One thumb sets the motor speed of a wire stripper, over 265 degrees with six marks, by a wheel that plugs into a potentiometer at mains potential. Heights count from the housing's seam: the potentiometer's body, 14 mm square, ends at 0; its rotor, with a 4.4 mm hole flattened to 3.4, reaches from 5.5 below to 0.5 above; and on the same axis a post of the upper shell begins 2.6 above, with a hole about 3.9 mm wide and 12 deep that can take the thumb's push. That axis lies 13.5 mm from the tool's, from which the housing's thumb hollow is 24.6 mm away and the frame round it 27.1; the benches are dusty, and 5,000 wheels are needed a year.

The thumb touches this wheel while its stem sits in a mains potentiometer, so it is all insulating, flame-retardant nylon, injection moulded with a straight pull.

- **Rim:** at 28 mm diameter it reaches 13.5 + 14 = 27.5 mm from the tool's axis. It stands 2.9 mm above the thumb hollow but only 0.4 mm beyond the frame, which protects the setting from knocks. It is 4.4 mm wide.
- **Marks:** six ticks stand 265 / 5 = 53 degrees apart on plain lands, with grip flutes between them.
- **Dish:** the underside is hollowed 24 mm wide and 2.7 mm deep. The wheel sits down over the potentiometer, and its 1.7 mm web clears the body by 0.5 mm.
- **Stem:** 4.4 mm with flats 3.4 mm apart, it engages the rotor over 4.5 mm.
- **Journal:** a pin about 3.4 mm thick reaches 4.4 mm into the shell's post. After about 0.3 mm of play it takes the thumb's side push, which would otherwise bend the potentiometer further.

The part in build123d (millimetres):

```python
"""Thumbwheel."""

import math
from build123d import *

BARREL_R = 26.5
DRAFT = 0.6
WHEEL_D = 28
WHEEL_W = 4.4
WHEEL_MARKS = 6
WHEEL_TURN = 265
JOURNAL_D, JOURNAL_TOP, STEM_D, STEM_FLATS = 3.4, 7, 4.4, 3.4


def post(x, y, d, tip=0, root=BARREL_R + 1):
    """A drafted round post of that size at its tip."""
    way = Plane((x, y, tip), z_dir=(0, 0, root - tip))
    return Solid.make_cone(d / 2, d / 2 + abs(root - tip) * math.tan(math.radians(DRAFT)), abs(root - tip), way)


mark, r = WHEEL_TURN / (WHEEL_MARKS - 1), WHEEL_D / 2
first = 90 - mark / 2
with BuildPart() as wheel:
    with BuildSketch(Plane.XY.offset(-WHEEL_W / 2)):
        Circle(r)
        for k in range(WHEEL_MARKS):  # a tick on a plain land for each speed, and grip flutes between them
            with PolarLocations(r, 1, first + k * mark):
                Rectangle(0.6, 0.6, mode=Mode.SUBTRACT)
            with PolarLocations(r + 0.1, 6, first + k * mark + 12, mark - 24, endpoint=True):
                Circle(0.55, mode=Mode.SUBTRACT)
    extrude(amount=WHEEL_W)
    add(post(0, 0, WHEEL_D - 4, 0.5, -WHEEL_W), mode=Mode.SUBTRACT)  # dished over the potentiometer
    add(post(0, 0, JOURNAL_D - 0.1, JOURNAL_TOP, 1))
    with BuildSketch(Plane.XY.offset(0.5)):  # stem with two flats
        Circle(STEM_D / 2)
        Rectangle(STEM_D + 1, STEM_FLATS, mode=Mode.INTERSECT)
    extrude(amount=-4.5)

result = wheel.part
```
